Cable and hoses reach a robot's welding torch in a corrugated conduit, 42.4 across its crests. The conduit must be held at the torch's rear yet turn freely, or the wrist would twist it.

A split ring, 52 across and 12 long, already grips the corrugation. Your part keeps this ring against the torch body. Datum: the body's rear end, with distances forward from it. The body has an M54 × 1.5 thread from 1 to 12 and a shoulder, 64 across, at 15. The ring lies directly behind the end.

The conduit leaves at a slant and bends in every direction as the arm moves. The part is fitted and removed by hand, with gloves on. Surroundings: spatter, dust, moderate warmth. Yearly need: 1,000.

The ring has to be trapped but never clamped. So the cuff tightens against the body's shoulder, not on the ring. From its front end to its inner ledge is 27.2 mm; the ring and the body's end take up 12 + 15 = 27. That leaves 0.2 of end play however hard the cuff is tightened. But three lengths share it: at a general tolerance of ±0.2 each, the ring could be squeezed by 0.4. So the cuff's 27.2, the ring's 12 and the body's 15 must each be held to ±0.05, which leaves at least 0.05. Round the ring there is 0.4 in diameter.

Acetal turned from tube needs no grease for this slow, light turning.

Behind the ledge the bore is 43.4, half a millimetre clear of the conduit all round. It then flares to 48 over the last 4 mm, so the slanting conduit leans on a cone and not on an edge.

The outside is 64, level with the body's shoulder. Sixteen flutes, 2 deep, give a gloved hand its grip. A relief of 55 ends the thread before the ring's chamber.

The model, in FreeCAD:

```python
"""Conduit cuff. z runs forward, and the torch body's rear end lies at z = 36."""

import FreeCAD as App
import Part
from FreeCAD import Vector

AXIS = Vector(0, 0, 1)


def turned(profile):
    """A round piece from (diameter, z) points."""
    points = [Vector(d / 2, 0, z) for d, z in profile]
    face = Part.Face(Part.makePolygon(points + points[:1]))
    return face.revolve(Vector(0, 0, 0), AXIS, 360)


def round_piece(profile):
    outside, inside = profile
    return turned(outside + inside[::-1])


TORCH_THREAD = 54
FINE_PITCH = 1.5
CUFF_BORE = round(TORCH_THREAD - 1.08 * FINE_PITCH, 2)  # the thread's core
CUFF_PROFILE = (
    [(60, 15), (64, 17), (64, 50), (62, 51)],
    [(48, 15), (43.4, 19), (43.4, 23.8), (CUFF_BORE, 23.8), (CUFF_BORE, 31),
     (55, 31), (55, 35), (TORCH_THREAD, 35), (TORCH_THREAD, 51)],
)
# grip flutes, open at start: count, d, width, start, end
CUFF_FLUTES = (16, 66, 6, 15, 44)


def flutes(grip):
    count, d, width, start, end = grip
    flute = Part.makeCylinder(width / 2, end - start, Vector(d / 2, 0, start))
    return [flute.rotated(Vector(0, 0, 0), AXIS, k * 360 / count) for k in range(count)]


# The first flute is cut along the seam of the round piece, so no face is split there.
cuff = round_piece(CUFF_PROFILE).cut(flutes(CUFF_FLUTES))

# Half a step round, the flutes straddle the centre lines.
result = cuff.rotated(Vector(0, 0, 0), AXIS, 180 / CUFF_FLUTES[0])
Part.show(result)
```
